Stiffen the narrow inner half of a foam wing that spins at up to 90 rad/s.

- Datum: the axis of the robot's cage; x runs to the trailing edge, z to the tip.
- The foam is 2 mm thick and weighs 6.5 g. Its neck lies between x −13 and 24, from z −112 to about −50; outward of that the wing widens.
- On the same face a spar covers x −13 to −3, and its foot covers x −13 to 23 below z −109.
- A clamp and its patch cover x −3 to 8 above z 89.
- The spinning foam pulls outward with about 4 N.
- The part is glued on one face and should add less than 1 g.
- Five a year, with a new one for each spare wing.

At the neck the spar leaves 27 mm of bare foam. A band 20 mm wide covers most of it. At 222 mm long, laid at a slight slant, it runs from just above the spar's foot, through the neck and well into the wide part, so that the foam has no abrupt change of stiffness at the neck.

The band is glued with its centre at x 17, z 4, and its outer end slanted 3° toward the trailing edge. Centred at x 19, it would overhang the neck's rear edge by up to 1 mm, between about z −92 and −59, and a free edge can catch and peel. At x 17 at least 0.9 mm of foam shows behind it, and it still clears the spar by 4 mm and the clamp's patch by 3 mm.

Polyester film is far stiffer than foam, and on the surface it works where bending stretches the wing most. At 0.12 mm the band weighs about 0.7 g. If it took the foam's whole 4 N alone, 20 × 0.12 mm would see under 2 MPa.

The corners are rounded by 1 mm, because a sharp corner is where a glued film starts to lift. A laser cuts the outline from flat film.

CAD program (CadQuery, mm):

```python
"""Wing stiffener, drawn flat about its own centre: here y runs along the band toward the wing's tip, and z is the film's thickness, away from the foam.
On the robot it is glued with its centre at x 17, z 4, and its outer end slanted 3 degrees toward the trailing edge."""

import cadquery as cq

FILM_T, FILM_CORNER = 0.12, 1
STIFFENER_W, STIFFENER_L = 20, 222
width = STIFFENER_W
length = STIFFENER_L

strip = (
    cq.Workplane("XY")
    .rect(width, length)
    .extrude(FILM_T)
    .edges("|Z")
    .fillet(FILM_CORNER)
)

result = strip
```
